An overhead bar spans two vertical posts on a dog grooming table. This part joins one end of the bar to one post, and lets the user set the bar at any height by hand.

Origin: where the two axes cross. Post and bar are 20 x 20 mm tube with 2 mm corners. The bar's end stops 19 mm short of the post's axis, and may sit up to 5 mm nearer or farther. Two M8 hand screws with 34 mm knobs do the gripping. One bears on the bar directly. The other pushes a 1.5 mm steel shoe on the post: 21.8 mm wide from 26 mm above the screw to 8 mm below, then a barbed tail to 33 mm below that snaps past a 16.4 mm wide, 2 mm long ledge.

The bar's end brings up to 228 N down or 114 N sideways. It works wet. Make 40,000 a year, with one shape for both ends.

Two crossing sockets with captive threads suit moulding, so I take PA6-GF30 round two steel nuts. Three slides core the sockets. Both screw bosses point the way the mould opens and need none.

The sleeve on the post is 67 mm tall, which just holds the shoe's tail. If the bar bears at the branch's mouth, 70 mm out, 228 N gives 16 N m, and the sleeve's ends answer with about 240 N.

The branch's socket starts 13.75 mm from the post's axis, which leaves 5.25 mm behind the bar's end for errors in the posts' spacing. The bar's screw sits 43.5 mm out, so there are 9.5 mm for fingers between the two knobs.

In each socket two slanted corners face the screw and take up play in both directions. The boss over the shoe's slot has a flared root, which carries the nut's pull into the side walls. The ledge holds the shoe up as well as down, so the same tee works upside down at the other end.

CAD program (FreeCAD, mm):

```python
"""Tee."""

from math import cos, radians, sin, sqrt, tan

import FreeCAD as App
import Part
from FreeCAD import Vector

SQUARE = 20
SQUARE_R = 2
DRAFT, CORE_DRAFT, SOCKET_PLAY, SOCKET_LAND = 1, 0.6, 0.6, 16
SEAT_AT = (SQUARE / 2 - SQUARE_R) * sqrt(2) + SQUARE_R  # from a tube's axis to its rounded corners
SHOE_T = 1.5
SHOE_W = 21.8
SHOE_LIFT, SHOE_REACH, SHOE_PLAY, WAIST_L = SOCKET_PLAY / 2, 0.4, 0.2, 2  # its travel back and forward in its slot
TAIL_W = 16
BARB = 0.8
BLEND_D, BLEND_H = 25.5, 4  # flared root of the boss over that slot
SHOE_FOOT, SHOE_BACK = -SOCKET_LAND / 2, SQUARE / 2 + SHOE_T + SHOE_LIFT
STUD_HOLE = 9
HEX_AF = 13
NUT_H = 6.8
BOSS_D = 21
TEE_W, TEE_H, BRANCH_H, BRANCH_L, TEE_KNOB_X, TEE_BOSS = 27.5, 67, 26.5, 70, 43.5, 23
JAW_L = 78

X, Y, Z = Vector(1, 0, 0), Vector(0, 1, 0), Vector(0, 0, 1)


def rounded_rectangle(width, height, radius, z):
    """A wire around the z axis."""
    x, y = width / 2 - radius, height / 2 - radius
    arcs = [
        Part.makeCircle(radius, Vector(cx, cy, z), Z, 90 * i, 90 * i + 90)
        for i, (cx, cy) in enumerate(((x, y), (-x, y), (-x, -y), (x, -y)))
    ]
    edges = []
    for arc, following in zip(arcs, arcs[1:] + arcs[:1]):
        edges += [arc, Part.makeLine(arc.Vertexes[-1].Point, following.Vertexes[0].Point)]
    return Part.Wire(edges)


def drafted_core(width, height, radius, length, land):
    """A rounded rectangle along +z, straight over the land and with draft from there on."""
    core = Part.Face(rounded_rectangle(width, height, radius, 0)).extrude(Vector(0, 0, land))
    if length > land:
        flare = (length - land) * tan(radians(CORE_DRAFT))
        profile = rounded_rectangle(width, height, radius, land)
        mouth = rounded_rectangle(width + 2 * flare, height + 2 * flare, radius + flare, length)
        core = core.fuse(Part.makeLoft([profile, mouth], True, True))
    return core


def socket(length, land, seat=JAW_L):
    """Room for a square tube 20 x 20 along +z. Its walls have draft, but the two corners on +x are a V that runs straight over the length of the seat (right through on the post, but ending 18.5 mm inside the branch's mouth):
    the screw, or its shoe, wedges the tube into it, which takes up the play both ways"""
    core = drafted_core(SQUARE + SOCKET_PLAY, SQUARE + SOCKET_PLAY, 1, length, land)
    corner = Part.makeBox(SQUARE, SQUARE, seat, Vector(SEAT_AT, -SQUARE / 2, 0))
    for angle in (-45, 45):
        core = core.cut(corner.rotated(Vector(), Z, angle))
    return core


def shoe_slot(width, length, land):
    """Room for the shoe in the socket's wall on -x."""
    depth = SHOE_LIFT + SHOE_T + SHOE_REACH
    slot = drafted_core(depth, width + 2 * SHOE_PLAY, SHOE_PLAY, length, land)
    return slot.translated(Vector(depth / 2 - SHOE_BACK, 0, 0))


def post_cores(length):
    """A post's socket from above and below, with the shoe's slot; the cores meet under its waist. The side walls overhang the shoe's edges."""
    meet = Vector(0, 0, SHOE_FOOT - WAIST_L)
    upper = (
        socket(length, SOCKET_LAND + WAIST_L)
        .fuse(shoe_slot(TAIL_W, WAIST_L, WAIST_L))
        .fuse(shoe_slot(SHOE_W, length - WAIST_L, SOCKET_LAND).translated(Vector(0, 0, WAIST_L)))
    )
    lower = socket(length, WAIST_L).fuse(shoe_slot(TAIL_W + 2 * BARB, length, WAIST_L))
    return upper.translated(meet), lower.rotated(Vector(), X, 180).translated(meet)


def boss(length):
    """Holds a nut that stands on z = 0."""
    cone = Part.makeCone(BOSS_D / 2, BOSS_D / 2 - length * tan(radians(DRAFT)), length)
    return cone.makeFillet(2.5, [edge for edge in cone.Edges if edge.BoundBox.ZMin > length / 2])


def blend(face):
    """Carries the nut's pull over the shoe's slot into the side walls; the wall's face lies so far from the post's axis."""
    return Part.makeCone(BLEND_D / 2, BOSS_D / 2 - 0.3, BLEND_H, Vector(0, 0, face - SHOE_BACK - 0.5))


def nut_room(length):
    """The nut, and the stud's way to it."""
    radius = HEX_AF / sqrt(3)
    corners = [Vector(radius * cos(radians(a)), radius * sin(radians(a)), 0) for a in range(0, 360, 60)]
    nut = Part.Face(Part.makePolygon(corners + corners[:1])).extrude(Vector(0, 0, NUT_H))
    way = Part.makeCone(STUD_HOLE / 2, STUD_HOLE / 2 + length * tan(radians(DRAFT)), length, Vector(0, 0, NUT_H))
    return nut.fuse(way)


NUT_AT = (SQUARE + SOCKET_PLAY) / 2  # flush with the socket's wall; behind a shoe, with the back of its slot
TEE_NUTS = [
    App.Placement(Vector(x, -y, 0), App.Rotation(X, 90)) for x, y in ((0, SHOE_BACK), (TEE_KNOB_X, NUT_AT))
]


def tee_cores(length=TEE_H):
    """Up, down and along the branch."""
    floor = TEE_W / 2
    land = TEE_KNOB_X + SOCKET_LAND / 2 - floor
    upper, lower, branch = [
        core.rotated(Vector(), Z, 90) for core in (*post_cores(length), socket(2 * length, land, land))
    ]
    return upper, lower, branch.rotated(Vector(), Y, 90).translated(Vector(floor, 0, 0))


def drafted_block(x_min, x_max, height):
    """Half of the post or the branch, from y = 0 to its face on +y."""
    depth = TEE_W / 2
    inset = depth * tan(radians(DRAFT))
    z = height / 2
    return Part.makeWedge(x_min, 0, -z, -z + inset, x_min + inset, x_max, depth, z, z - inset, x_max - inset)


half = drafted_block(-TEE_W / 2, TEE_W / 2, TEE_H).fuse(drafted_block(0, BRANCH_L, BRANCH_H)).removeSplitter()
rim = [edge for edge in half.Edges if all(abs(v.Y - TEE_W / 2) < 1e-4 for v in edge.Vertexes)]
half = half.makeChamfer(0.8, rim)
tee = half.fuse(half.mirror(Vector(), Y))

for at in TEE_NUTS:
    nut_boss = boss(TEE_BOSS + at.Base.y)
    nut_boss.Placement = at
    tee = tee.fuse(nut_boss)
root = blend(TEE_W / 2)
root.Placement = TEE_NUTS[0]
tee = tee.fuse(root).removeSplitter()
for at in TEE_NUTS:
    room = nut_room(TEE_BOSS)
    room.Placement = at
    tee = tee.cut(room)
for core in tee_cores():
    tee = tee.cut(core)

result = tee.removeSplitter()
Part.show(result)
```
